Some parts of a car's engine or axle module must not only rest on the lifting fixture but also stay in line. This piece holds one of them.

- The held part is a bar 55 mm wide with a flat underside. It is laid in from above and may stick out at both ends. It must not move sideways by more than 1 mm.
- The fixture offers a flat steel face with two M6 threads 100 mm apart, square to the bar. The screws may go in by 6 mm. For 240 of the black pieces a year this face is level. For the other 60 and all the white ones it is upright, and so is the groove: there the bar goes in from the side, and the piece only keeps it in line and bears no weight.
- Loads: 2.5 kN down, 500 N sideways when the vehicle brakes.
- The bar's paint must stay whole. No screw head may touch it.
- Oil and dust are present.
- Yearly: 300 in black, 60 in white.

A groove does the job: 56 mm wide for the 55 mm bar, 22 mm deep and open at both ends. Acetal won't scratch the paint and isn't harmed by oil. Over a length of 120 mm the bar presses with 2,500 / (55 × 120) = 0.4 MPa.

The screws are 100 mm apart, so they fall in the two walls, outside the groove. With an overall width of 140 mm each wall is 42 mm thick, which holds a 13 mm counterbore with room to spare and makes light work of 500 N sideways. The block is 45 mm high, with 23 mm left under the groove. The screw heads end 10 mm below the top.

The through holes are 9 mm, for flanged steel sleeves: the screws clamp steel on steel and don't loosen as the plastic creeps. The upper outer edges have 4 mm chamfers.

At 360 a year it is milled from plate, and a changed bar width is only a changed program.

The part in CadQuery (millimetres):

```python
"""Nest."""

import cadquery as cq

NEST, NEST_SLOT, NEST_SCREW, NEST_EDGE, NEST_SINK = (140, 120, 45), (56, 22), 50, 4, (13, 18)
LIMITER_D = 9
SIDES = (1, -1)

l, w, h = NEST
result = (
    cq.Workplane("XY")
    .box(l, w, h, centered=(True, True, False))
    .faces(">Z")
    .edges()
    .chamfer(NEST_EDGE)
    .faces(">Z")
    .workplane(origin=(0, 0, h))
    .rect(NEST_SLOT[0], 2 * w)
    .cutBlind(-NEST_SLOT[1])
    .pushPoints([(s * NEST_SCREW, 0) for s in SIDES])
    .cboreHole(LIMITER_D, NEST_SINK[0], NEST_SINK[1])
)
```
